We need the pressure tube of a small air actuator, 3,000 a year. Heights are from its open end.

- A snap ring for bores, 83.1 mm outside and 2 mm thick as fitted, lies from 3 to 5 mm.
- A cap rests on the ring. Its rim is 80.9 mm across and 0.8 mm thick; its O-ring sits between 7.8 and 11.6 mm.
- A piston seal runs between 14 and 59 mm. The sealing bore is 80 mm.
- Both O-rings go in from the open end and stand up to 80.9 mm across before they are squeezed.
- At the far end a 304 stainless base enters with a 79.95 mm spigot from 129 to 142 mm. Its 85 mm shoulder lands at 142 mm and must run flush with the outside.

Air reaches 7 bar, which pushes the cap on the ring with 3.5 kN. The outside is washed down daily.

The O-rings decide the open end: they must arrive uncut in a bore smaller than they are. I make the mouth 81 mm for the first 5 mm, so they pass it and the ring groove without being squeezed. Behind the groove a slope narrows from 81.5 to 80 mm over 2.5 mm and closes them gently. It ends at 7.5 mm, just before the cap's seal.

The material is 304 seamless tube, which welds to the base. It is turned, honed inside, and polished after welding. The outside is 85 mm to match the shoulder, so the wall is 2.5 mm and 7 bar gives 0.7 x 80 / 5 = 11 MPa.

The groove is 83.1 mm across and 2.2 mm wide. It leaves 0.95 mm of wall, and the cap's 3.5 kN pulls on 251 mm² there: 14 MPa. The outer edge of the mouth is rounded to 1.2 mm.

The model, in CadQuery:

```python
"""Cylinder."""

import cadquery as cq

ACTUATOR_D, ACTUATOR_H, TOP_R, FOOT_R = 85, 144, 2, 1.2
TUBE_L = ACTUATOR_H - TOP_R
CYLINDER_BORE, MOUTH_D, RING_GROOVE_D, RING_GROOVE_W, RING_Z = 80, 81, 83.1, 2.2, 3  # mouth and groove for snap ring SB 81
FUNNEL_D, FUNNEL_L = 81.5, 2.5  # the O-rings are smaller than the mouth, and close on this slope behind the groove
CAP_Z = 5


def barrel(d, z0, z1):
    """A round step or bore along z."""
    return cq.Workplane("XY", origin=(0, 0, z0)).circle(d / 2).extrude(z1 - z0)


def taper(d0, d1, z0, z1):
    """A cone along z, from d0 at z0 to d1 at z1."""
    return cq.Workplane(obj=cq.Solid.makeCone(d0 / 2, d1 / 2, z1 - z0, pnt=cq.Vector(0, 0, z0)))


tube = (
    barrel(ACTUATOR_D, 0, TUBE_L)
    .faces("<Z").edges().fillet(FOOT_R)
    .cut(barrel(CYLINDER_BORE, 0, TUBE_L))
    .cut(barrel(MOUTH_D, 0, CAP_Z))
    .cut(barrel(RING_GROOVE_D, RING_Z, RING_Z + RING_GROOVE_W))
)
for z in (0, CAP_Z):  # the O-rings pass the mouth and the groove's edge
    tube = tube.cut(taper(FUNNEL_D, CYLINDER_BORE, z, z + FUNNEL_L))

result = tube
```
